A small racing quadcopter needs a lowest frame member that clamps four arm roots, each 11 mm wide and 5.5 mm thick, up against a plate above, and that carries the nose. Measured from the craft's centre with the nose toward -y, the arms leave at 32° to the x axis and their M3 bolts pass at (±8.5, ±15.9) and (±25.0, ±26.2); two 5 mm thick camera cheeks take M3 screws at (±14, -72) and (±14, -53), with toes that hang down ahead of y -78.2, and two standoffs take M3 screws at (±15.25, -41). A loose key, 5.5 mm thick and 22 mm wide with an 8 mm hole at the craft's centre, fills the room between the roots and is held only by the plates above and below it. Thrust of 14 N at each arm's end levers the root down with about 42 N at its inner bolt, the ground is 2 mm below, and the part must be light, stand damp grass and be cheap enough to replace after crashes, at 3,000 a year.

The part is flat, has only through holes and gets broken, so I rout it from 3 mm laminate. The frame is sized for T700 carbon, from which craft for sale are cut; phenolic is the nearest grade that our shop has. It has half the density of aluminium, and the sheet is cheap.

The 42 N at each inner bolt lands directly over that bolt's head, so it hardly bends the plate. A 13 mm wide lobe follows each arm and ends 4.5 mm beyond the outer bolt. That leaves 4.9 mm of laminate on either side of the 3.2 mm hole.

Ahead of the lobes the plate runs on as a nose about 38 mm wide. It stops at y -76.8, 1.4 mm behind the cheeks' toes, so that they shield its edge. Two 16 x 11 mm vents lie between the rows of screws and leave a rail about 11 mm wide on each side. There is also an 8 mm hole at the centre, in line with the key's; the laminate round it keeps the key in. All outside and inside corners are rounded for the router.

CAD program (build123d, mm):

```python
"""Bottom plate."""

import math
from build123d import *

SIDES = (1, -1)
M3_HOLE = 3.2
MOTOR_X, MOTOR_Y = 89.5, 66.5
ARM_ANGLE = 32
CORNERS = ((-1, -1), (1, -1), (1, 1), (-1, 1))
ARM_COS, ARM_SIN = math.cos(math.radians(ARM_ANGLE)), math.sin(math.radians(ARM_ANGLE))
ARM_L = MOTOR_X / ARM_COS
ROOT_Y = MOTOR_Y - ARM_L * ARM_SIN
PLATE_T = 3
ARM_BOLTS = (10, 29.5)  # from the root's point
LOBE_L, LOBE_W = 34, 13
KEY_HOLE = 8
NOSE_Y = -76.8
FRONT_POST = (15.25, -41)
PIVOT_Y = -64.5
CAGE_X = 14
CAGE_FOOT_SCREWS = (-7.5, 11.5)


def outline(corners):
    """A polygon whose corners (x, y) or (x, y, radius) are rounded one by one."""
    with BuildSketch(mode=Mode.PRIVATE) as shape:
        points = [c[:2] for c in corners]
        turn = sum(a[0] * b[1] - a[1] * b[0] for a, b in zip(points, points[1:] + points[:1]))
        Polygon(*(points if turn > 0 else points[::-1]), align=None)
        for x, y, radius in (c for c in corners if len(c) > 2):
            fillet(shape.vertices().sort_by_distance((x, y, 0))[0], radius)
    return shape.sketch_local


def about_y(half):
    """The corners of the +X half, and their mirror images."""
    return [*half, *((-c[0], *c[1:]) for c in half[::-1] if c[0])]


def pair(x, y):
    return [(side * x, y) for side in SIDES]


def on_arm(along, across=0, corner=(1, 1)):
    """A place in plan, measured from an arm's root point; across counts away from the waist."""
    return corner[0] * (along * ARM_COS - across * ARM_SIN), corner[1] * (ROOT_Y + along * ARM_SIN + across * ARM_COS)


def lobe(end, waist_x, body_x):
    """The corners of a plate's lobe along an arm, from the waist to the body's edge; end is 1 at the rear."""
    half = LOBE_W / 2
    steps = (((waist_x - half * ARM_SIN) / ARM_COS, -half, 4), (LOBE_L, -half, 3), (LOBE_L, half, 2.4), ((body_x + half * ARM_SIN) / ARM_COS, half, 1.3))
    return [(*on_arm(along, across, (1, end)), radius) for along, across, radius in steps]


ARM_BOLT_PLACES = [on_arm(along, 0, corner) for corner in CORNERS for along in ARM_BOLTS]
CAGE_FOOT_PLACES = [place for y in CAGE_FOOT_SCREWS for place in pair(CAGE_X, PIVOT_Y + y)]

half = [(16.3, NOSE_Y, 1), (16.3, -74.6, 1.5), (18.2, -71, 2), (19.3, -45, 10), *lobe(-1, 20, 19.3)[::-1], *lobe(1, 20, 9)[:3], (*on_arm(13, LOBE_W / 2), 5)]
with BuildPart() as plate:
    extrude(outline(about_y(half)), PLATE_T)
    with BuildSketch():  # vents
        with Locations((0, -52), (0, -36)):
            RectangleRounded(16, 11, 2.5)
        Circle(KEY_HOLE / 2)
    extrude(amount=PLATE_T, mode=Mode.SUBTRACT)
    with Locations(*ARM_BOLT_PLACES, *CAGE_FOOT_PLACES, *pair(*FRONT_POST)):
        Hole(M3_HOLE / 2)

result = plate.part
```
